A drive screw runs in a pair of angular contact bearings with a 12 mm bore. A spacer on each side of the pair passes the clamping force to the inner rings.

What it has to do:
- Slide onto a 12 mm journal, up to 12.01 mm.
- On one side, fill the 7 mm between the bearing and the screw's shoulder, which is 16 mm across and cut into by the ball track. On the other, bring the nut's seat 7 mm out from the bearing, level with the face of a fixed ring.
- Turn freely inside fixed parts with a 24 mm hole, and touch no outer ring.
- Carry 340 N of thrust plus the bearing preload.
- Keep the bearings square to the screw.
- 1,000 a year, one part for both places.

What matters here is two parallel faces: any tilt bends the screw each turn as the nut is tightened. I turn and ream the ring from free-cutting steel, then grind both faces parallel.

The length is 7 mm, which suits both sides of the pair. The bore is 12.03 mm, so it slides over the largest journal with 0.02 mm to spare. The outside is 17 mm, which leaves 3.5 mm all round inside the 24 mm holes and keeps the collar off the outer rings.

Chamfers of 0.3 mm keep burrs off the faces and leave about 86 mm² of flat. The screw's shoulder is narrower and the ball track cuts into it, so only about 58 mm² touches there. The thrust puts only 340 / 58 = 6 MPa on that, and even 5 kN of clamping would add only 86 MPa, so plain unhardened steel will do. Blackening gives light rust protection and hardly changes the ground length.

The model, in CadQuery:

```python
"""Collar."""

import cadquery as cq

MOUTH = 0.3                         # chamfer on all four edges
SLIP = 0.03                         # the collar's bore over the 12 mm journal
FIXED_BEARING = (12, 28, 8)         # 7001: bore, outside, width
COLLAR_D, COLLAR_L = 17, 7


def ring(inside, outside, length, c=MOUTH):
    return (
        cq.Workplane("XY")
        .circle(outside / 2)
        .circle(inside / 2)
        .extrude(length)
        .faces("<Z or >Z")
        .edges()
        .chamfer(c)
    )


result = ring(FIXED_BEARING[0] + SLIP, COLLAR_D, COLLAR_L)
```
